The top end of an upright clutch shaft needs a bearing that stays in line with the engine while the engine is slid up to 3 mm to tension its belt. The shaft carries a 6001 bearing (12 x 28 x 8), pressed on, whose lower face is the datum; four posts 12 mm across rise from the engine to that same level at (±46, ±42) mm from the shaft, with M4 threads. Frame plates stand at x = ±55, with slots for M4 screws at y = ±8, 6 mm above the datum, and a frame spacer limits the room to 50 mm behind the shaft. The belt loads the bearing with about 300 N toward the rear. Yearly need: 100.

If the bearing were fixed to the frame alone, sliding the engine would bend the shaft. So this bridge is screwed to the engine's own posts and moves with them; its end screws then lock it in the plates' slots.

I mill it from 12 mm 6061. That gives 8 mm of seat and a 4 mm roof with a 22 mm hole, which holds the outer ring from above. The seat is 28.02 mm: it slides over the bearing, finds its place and is bonded. The pressure is only 300 / (28 × 8) = 1.3 MPa.

The middle is 40 mm wide and narrows to 26 mm at the plates. Four arms reach the posts, ending 48 mm from the shaft, clear of the spacer. Seat, post holes and outline are cut in one set-up, so the bearing stays central to the posts. The 4.5 mm post holes let the bridge centre itself on the shaft. Two M4 threads in each end take the frame's screws.

The model, in build123d:

```python
"""Clutch bridge."""

import math
from functools import cache
from build123d import *

HALF = 55
FRAME_THREAD = 11
BLOCK_T = 12
BLOCK_W = 40
BLOCK_SCREW = 8
ENGINE_POSTS = (46, 42)
ENGINE_POST_D = 12
X = Vector(1, 0, 0)
Z = Vector(0, 0, 1)
SIDES = (-1, 1)
UP = (Align.CENTER, Align.CENTER, Align.MIN)
COARSE = {3: 0.5, 4: 0.7, 5: 0.8, 6: 1, 8: 1.25, 10: 1.5}
CORE = {3: 2.5, 4: 3.3, 5: 4.2, 6: 5, 8: 6.8, 10: 8.5}
LEAD_IN = 0.4
EASY = 0.02


def at(point, z=Z, x=None):
    return Plane(point, x_dir=x, z_dir=z).location


def corners(x, y, *rest):
    return [(-x, -y, *rest), (x, -y, *rest), (x, y, *rest), (-x, y, *rest)]


def rounded_line(points, radii, closed=False):
    """Straights through the points, with an arc at each corner that has a radius."""
    points, stops = [Vector(p) for p in points], []
    for k, (p, r) in enumerate(zip(points, radii)):
        if not r:
            stops.append((p,))
            continue
        a, b = (points[k - 1] - p).normalized(), (points[(k + 1) % len(points)] - p).normalized()
        half = math.acos(a.dot(b)) / 2
        stops.append((p + a * r / math.tan(half), p + (a + b).normalized() * (r / math.sin(half) - r), p + b * r / math.tan(half)))
    edges = []
    for here, after in zip(stops, stops[1:] + stops[:closed]):
        if len(here) == 3:
            edges.append(Edge.make_three_point_arc(*here))
        if (after[0] - here[-1]).length > 1e-6:
            edges.append(Edge.make_line(here[-1], after[0]))
    return Wire(edges)


def outline(points, plane=Plane.XY):
    """A sketch through corners (u, v) or (u, v, radius)."""
    return plane * Face(rounded_line([p[:2] for p in points], [p[2] if len(p) > 2 else 0 for p in points], True))


def boss(d, points, way, length, mode=Mode.ADD):
    with Locations(*[at(p, way) for p in points]):
        Cylinder(d / 2, length, align=UP, mode=mode)


def holes(d, points, way, depth):
    boss(d, points, way, depth, Mode.SUBTRACT)


def tapped(m, points, way, depth):
    """Blind threads; the core hole runs three pitches on."""
    holes(m, points, way, depth)
    holes(CORE[m], points, way, depth + 3 * COARSE[m])


def seats(d, points, way, depth):
    """Fitting bores with a lead-in."""
    holes(d, points, way, depth)
    with Locations(*[at(p, way) for p in points]):
        Cone(d / 2 + LEAD_IN, d / 2 - LEAD_IN, 2 * LEAD_IN, align=UP, mode=Mode.SUBTRACT)


def frame_threads(places):
    """M4 threads for the side plates' screws, at each (y, z) of both ends."""
    for s in SIDES:
        tapped(4, [(s * HALF, y, z) for y, z in places], X * -s, FRAME_THREAD)


def bearing_bridge(plan, screws=()):
    """Holds a 6001 from above"""
    with BuildPart() as bridge:
        extrude(outline(plan), BLOCK_T, Z)
        seats(28 + EASY, [(0, 0, 0)], Z, 8)
        holes(22, [(0, 0, 0)], Z, BLOCK_T)
        frame_threads([(s * BLOCK_SCREW, BLOCK_T / 2) for s in SIDES])
        if screws:
            holes(4.5, screws, Z, BLOCK_T)
    return bridge.part


@cache
def make_clutch_bridge():
    """Centres itself on the clutch shaft and is screwed to the engine's four posts, so that engine and top bearing slide as one to tension the belt."""
    x, y = (size + ENGINE_POST_D / 2 for size in ENGINE_POSTS)
    quarter = [(HALF, BLOCK_SCREW + 5), (x, BLOCK_SCREW + 11, 7), (x, y, 6), (x - 14, y, 6), (24, BLOCK_W / 2, 12)]
    half = [(u, -v, *r) for u, v, *r in quarter[::-1]] + quarter
    return bearing_bridge(half + [(-u, -v, *r) for u, v, *r in half], corners(*ENGINE_POSTS))


result = make_clutch_bridge()
```
